An actuator runs beside the nozzle of our water cannon, and its rear eye needs a support on the outlet elbow.

Take the nozzle's axis and the back face of the elbow's flange as datums. From that face the elbow, 57.15 tube, goes 5.5 mm straight and then bends away from the actuator on a 71 mm centre radius. The flange is 84 across, with M4 screws on a 74 circle, their 7 mm heads at 45 degrees to the actuator's side. The actuator's axis is parallel to the nozzle's, 64 mm from it. Its eye is 18 wide and takes an M6 bolt that points at the nozzle's axis, 44.5 mm from the flange face. Leave room for nuts, 5.2 thick, on both sides of the support and against the eye.

The actuator pushes and pulls with up to 250 N along its axis. Elbow and flange are stainless 304 and may be welded. It works in salt spray. 1,000 a year, one each.

The eye stands out from its support, so 250 N also twists it: 250 × 25.7 mm = 6.4 N m. A strip fixed only at the flange would see 6.4 N m at the bolt hole, where 26 mm³ remains: 246 MPa, more than annealed 304 bears. Held at both ends, its longer part takes 44.5 / 59.5 of that, or 184 MPa.

So it is an angle of 304, 20 wide and 3.42 thick, laser cut and bent. One leg stands 59.5 tall on the flange, with its outer face 40 mm from the nozzle's axis. That leaves 15 mm to the eye for two nuts. The other leg reaches 25 to 27 mm back to the elbow and ends in a curved saddle that fits the tube for welding.

The 6.6 hole starts 4.8 mm from the bend. Bending would pull it oval, so it is drilled afterwards. The flange's screw heads end 29.7 mm out toward the actuator and the foot starts at 36.6, so it clears them. The width keeps the foot's corners on the flange: they are 41.2 mm from the nozzle's axis, and the flange ends at 42.

CAD program (build123d, mm):

```python
"""Actuator bracket. Origin at the outer corner of the bend, 40 from the nozzle's axis and 59.5 from the flange's back face.
x points to the actuator, z away from the flange. EYE_Z and BRACKET_Z count from a plane 76.5 from that face."""

from math import sqrt
from build123d import *

DOWN = (Align.CENTER, Align.CENTER, Align.MAX)
CUT = Mode.SUBTRACT
ROTOR_TOP = 107.5
ELBOW_D = 57.15
FLANGE_T = 4
OUTLET_FLANGE_T = 6
FOOT_R = 77.5
ELBOW_R = 71
ELBOW_TAIL = 5.5
TILT_X = FLANGE_T - FOOT_R
ELBOW_X = TILT_X + ROTOR_TOP + OUTLET_FLANGE_T
NOZZLE_X = ELBOW_X + ELBOW_R
EYE_Z = -32
BRACKET_W, BRACKET_T, BRACKET_R, BRACKET_X, BRACKET_Z = 20, 3.42, 3.5, NOZZLE_X + 40, -17
CLEARANCE = {4: 4.5, 5: 5.5, 6: 6.6, 8: 9}


def elbow_back(y):
    """Where the bracket's underside meets the back of the elbow, measured from the bracket's outer face."""
    reach = ELBOW_R + sqrt((ELBOW_D / 2) ** 2 - y ** 2)
    return ELBOW_X + sqrt(reach ** 2 - (ELBOW_R + BRACKET_Z - BRACKET_T) ** 2) - BRACKET_X + 0.05


BRACKET_H = BRACKET_Z + ELBOW_R + ELBOW_TAIL

with BuildPart() as bracket:
    with BuildSketch(Plane.XZ) as section:
        tip, t = elbow_back(BRACKET_W / 2), BRACKET_T
        Polygon((0, 0), (tip, 0), (tip, -t), (-t, -t), (-t, -BRACKET_H), (0, -BRACKET_H), align=None)
        fillet(section.vertices().sort_by_distance((0, 0))[0], BRACKET_R + t)
        fillet(section.vertices().sort_by_distance((-t, -t))[0], BRACKET_R)
    extrude(amount=BRACKET_W / 2, both=True)
    with BuildSketch():  # saddle for the elbow
        with BuildLine():
            saddle = ThreePointArc(*[(elbow_back(y), y) for y in (-BRACKET_W / 2, 0, BRACKET_W / 2)])
            Line(saddle @ 1, saddle @ 0)
        make_face()
    extrude(amount=BRACKET_T, dir=(0, 0, -1), mode=CUT)
    with Locations(Plane.YZ), Locations((0, EYE_Z - BRACKET_Z)):
        Cylinder(CLEARANCE[6] / 2, BRACKET_T, align=DOWN, mode=CUT)

result = bracket.part
```
